A cleaning robot mops with water from a tank that slides into its rear bay. Design the tank's lower body.

Datum: the floor under the robot's centre; x forward, z up.
- Bay: sides at y ±88 at z 14, leaning out 0.6° as they rise; behind x −112 each flares out by 0.35 mm per mm. Open behind. Rails with tops at z 14 lie outside y ±82.6.
- Ahead is a housing: rear face x −74, then a 45° face from z 27 to a roof at z 46. The slope carries 3 mm foam.
- A lid closes the tank at z 64 with six 2.2 mm screws and a weld. A mop plate with water channels is welded below at z 12.
- Behind, a 2 mm cover must end flush with the robot's 160 radius.
- Catch button: a 4.4 stem at x −146, down to z 30, 2.5 travel, with a 6.6 spring seated at z 48.
- Pump, 12 × 30 × 14, kept dry.
- Water for 45 minutes at 5 ml/min, level visible.
- 60,000 a year.

The water needed is 45 × 5 = 225 ml. A cross wall at x −97 parts the tank. Behind it, about 6,200 mm² by 49 mm, less the sloping underside and the bosses, holds some 280 ml. The dry room ahead takes the pump in a cradle and steps up over the housing.

It is moulded in clear tinted ABS, polished outside so that the level shows, with walls of 2.5. ABS also welds to a lid and plate of the same plastic.

The straight sides clear the bay by 1.35, the flared ones by 1.27. Rebates ride 0.15 above the rails, and their front ends rise 3 over 8 mm, so a tank held too low still finds its way in.

The catch sits in a walled box at the rear, so its moving stem needs no water seal. The stem's guide has a floor at z 27.5, which stops the button after 2.5.

Small holes in the floor connect the water and the pump's hoses to the channels below. Six bosses take the lid's screws.

The model, in CadQuery:

```python
"""Tank. Water lies behind the cross wall; the pump stands in the dry room ahead of it.

Its shell is shared with the robot's dustbin, which takes turns with it in the bay.
The energy directors of the welded seams are left out.
"""

import math
import cadquery as cq

WALL = 2
DRAFT, RIB_DRAFT = 1, 0.6
PILOT = 1.7
BOSS = 4.6
BODY_R, HEIGHT = 160, 76
UNDER = 12
FLOOR = UNDER + WALL
FLAT_R, SKIRT_R, SKIRT_Z, WALL_TOP = 135, 159.2, 24, 66
ROLLER_X = -42
ROLLER_Z = 21
SLANT = 27
BAY_Y = 88
FLARE_X = -112
FLARE = 0.35
BIN_GAP, BIN_FRONT, BIN_SOLE_Y, BIN_R, BIN_WALL = 1.5, -76, 82, 157.2, 2.5
SHELF_Z = 49
BIN_TOP = 64
RAIL_PLAY = 0.15
GASKET_GAP = 2
RAMP_LENGTH, RAMP_RISE = 8, 3  # ramps that lead the bin and the tank onto the rails
GRIP_R = 142
GRIP_Y = 33
SKID_X = -132
LATCH_BOX_X = -126
LATCH_BOX_Y = 36.2
BOX_WALL = (1.4, -2.4)
STEM_X, STEM_SEAT, STEM_STOP = -146, 48, 27.5
TANK_WALL_X, PUMP_AT, PORTS, INTAKE = -97, (-87.5, -25), [(-87, -70), (-87, 15)], (-106, -70)
TANK_FRONT, TANK_CORNER, TANK_SCREWS = -40, 8, [(-139, 44), (-139, -44), (-126, 70), (-126, -70), (-47, 78), (-47, -78)]


def leaning(r, z):
    """The radius at height z of a side wall that has radius r at the skirt."""
    return r + (z - SKIRT_Z) * (BODY_R - SKIRT_R) / (WALL_TOP - SKIRT_Z)


def block(x0, x1, y0, y1, z0, z1, draft=RIB_DRAFT, r=0):
    """A block with its full outline at z0; it narrows by the draft toward z1."""
    shrink = abs(z1 - z0) * math.tan(math.radians(draft))
    start = cq.Sketch().rect(x1 - x0, y1 - y0)
    end = cq.Sketch().rect(x1 - x0 - 2 * shrink, y1 - y0 - 2 * shrink)
    if r:
        start = start.vertices().fillet(r).reset()
        end = end.vertices().fillet(r - shrink).reset()
    return (
        cq.Workplane(origin=((x0 + x1) / 2, (y0 + y1) / 2, z0))
        .placeSketch(start, end.moved(cq.Location(cq.Vector(0, 0, z1 - z0))))
        .loft(ruled=True)
    )


def tile(length, width, centre, z0, z1, draft=RIB_DRAFT, r=0):
    x, y = centre
    return block(x - length / 2, x + length / 2, y - width / 2, y + width / 2, z0, z1, draft, r)


def pegs(d, centres, z0, z1, draft=RIB_DRAFT):
    """Round pegs of diameter d at z0; they narrow by the draft toward z1."""
    height = abs(z1 - z0)
    peg = cq.Solid.makeCone(
        d / 2,
        d / 2 - height * math.tan(math.radians(draft)),
        height,
        cq.Vector(0, 0, z0),
        cq.Vector(0, 0, 1 if z1 > z0 else -1),
    )
    return cq.Workplane().pushPoints(centres).eachpoint(lambda loc: peg.moved(loc))


def across(*profile):
    """A profile in X and Z, drawn out along Y."""
    return cq.Workplane("XZ").polyline(profile).close().extrude(BODY_R, both=True)


def bay(inset, front, corner):
    """The room in the rear bay; it flares at its mouth and widens toward the top."""
    y, rear = BAY_Y - inset, -BODY_R - 10
    inner = FLARE_X + 10

    def mouth(grow):
        wide, narrow = (y + FLARE * (FLARE_X - x) + grow * math.hypot(1, FLARE) for x in (rear, inner))
        return [(inner, narrow), (rear, wide), (rear, -wide), (inner, -narrow)]

    flare = (
        cq.Workplane()
        .polyline(mouth(0)).close()
        .workplane(offset=HEIGHT)
        .polyline(mouth(HEIGHT * math.tan(math.radians(RIB_DRAFT)))).close()
        .loft(ruled=True)
    )
    return block(rear, front, -y, y, 0, HEIGHT, -RIB_DRAFT, corner).union(flare)


def slant_z(x, distance):
    """The height at x of a face at 45 degrees that lies that far from the axis of the roller in the housing."""
    return ROLLER_Z + x - ROLLER_X + distance * 2**0.5


def container(inset):
    """The shape that fills the bay: its outside, or the room that far inside it."""
    top, slant, front = BIN_TOP + inset, SLANT + GASKET_GAP + inset, BIN_FRONT - inset
    body = (
        cq.Workplane("XZ")
        .polyline([
            (0, UNDER + inset),
            (FLAT_R - inset / 4, UNDER + inset),
            (BIN_R - inset, SKIRT_Z - 1 + 0.6 * inset),
            (leaning(BIN_R, top + 1) - inset, top),
            (0, top),
        ])
        .close()
        .revolve(360, (0, 0), (0, 1))
        .intersect(bay(BIN_GAP + inset, TANK_FRONT - 0.7 - inset, TANK_CORNER - inset))
    )
    shelf = SHELF_Z + inset
    body = body.cut(across((front - 0.5, 0), (front, slant_z(front, slant)), (shelf - slant_z(0, slant), shelf), (0, shelf), (0, 0)))

    # the rebates that ride on the rails open toward the front
    rail, toe = FLOOR + RAIL_PLAY + inset, BIN_FRONT - RAMP_LENGTH - inset / 5
    under_rail = across((-170, 0), (BIN_FRONT + RAMP_LENGTH, 0), (toe + 2 * RAMP_LENGTH, rail + 2 * RAMP_RISE), (toe, rail), (-170, rail))
    for y0, y1 in [(BIN_SOLE_Y - inset, BODY_R), (-BODY_R, inset - BIN_SOLE_Y)]:
        body = body.cut(block(-170, 0, y0, y1, UNDER - 1, HEIGHT, DRAFT).intersect(under_rail))

    # The finger grip, and a recess for a skid that only the dustbin has
    grip_top = SKIRT_Z + 1 + inset
    grip = block(-170, 0, -GRIP_Y - inset, GRIP_Y + inset, UNDER - 1, grip_top, DRAFT).cut(
        pegs(2 * (GRIP_R - inset), [(0, 0)], UNDER - 1, grip_top, -DRAFT)
    )
    skid = tile(12 + 2 * inset, 16 + 2 * inset, (SKID_X, 0), UNDER - 1, FLOOR + 2 + inset, DRAFT, r=1 + inset)
    return body.cut(grip).cut(skid)


def latch_box(grow, draft):
    return block(-170, LATCH_BOX_X + grow, -LATCH_BOX_Y - grow, LATCH_BOX_Y + grow, UNDER, BIN_TOP, draft)


# What bin and tank share: the shell, the latch box and the guide for the button's stem
shell = container(0).cut(container(BIN_WALL))
inside = (
    latch_box(BOX_WALL[0], RIB_DRAFT)
    .cut(latch_box(BOX_WALL[1], -RIB_DRAFT))
    .union(pegs(8, [(STEM_X, 0)], SKIRT_Z, STEM_SEAT))
)

wall = block(TANK_WALL_X, TANK_WALL_X + 2.4, -BODY_R, BODY_R, UNDER, BIN_TOP)
inside = inside.union(wall)
for side in (-8, 8):
    cradle = tile(20, 1.8, (PUMP_AT[0], PUMP_AT[1] + side), UNDER, FLOOR + 10)
    inside = inside.union(cradle)
inside = (
    inside
    .union(pegs(3.3, PORTS, UNDER, FLOOR + 8))
    .union(pegs(BOSS + 1, TANK_SCREWS, UNDER, BIN_TOP))
    .intersect(container(WALL / 2))
)

result = (
    shell.union(inside)
    .cut(pegs(4.6, [(STEM_X, 0)], STEM_SEAT, STEM_STOP))
    .cut(tile(12, 30, PUMP_AT, FLOOR + 1, FLOOR + 11, -RIB_DRAFT))
    .cut(pegs(1.7, [*PORTS, INTAKE], UNDER - 1, FLOOR + 9))
    .cut(pegs(PILOT, TANK_SCREWS, BIN_TOP, SHELF_Z + 4))
    .cut(pegs(3.2, TANK_SCREWS[:4], UNDER, SHELF_Z + 2.5))
)
```
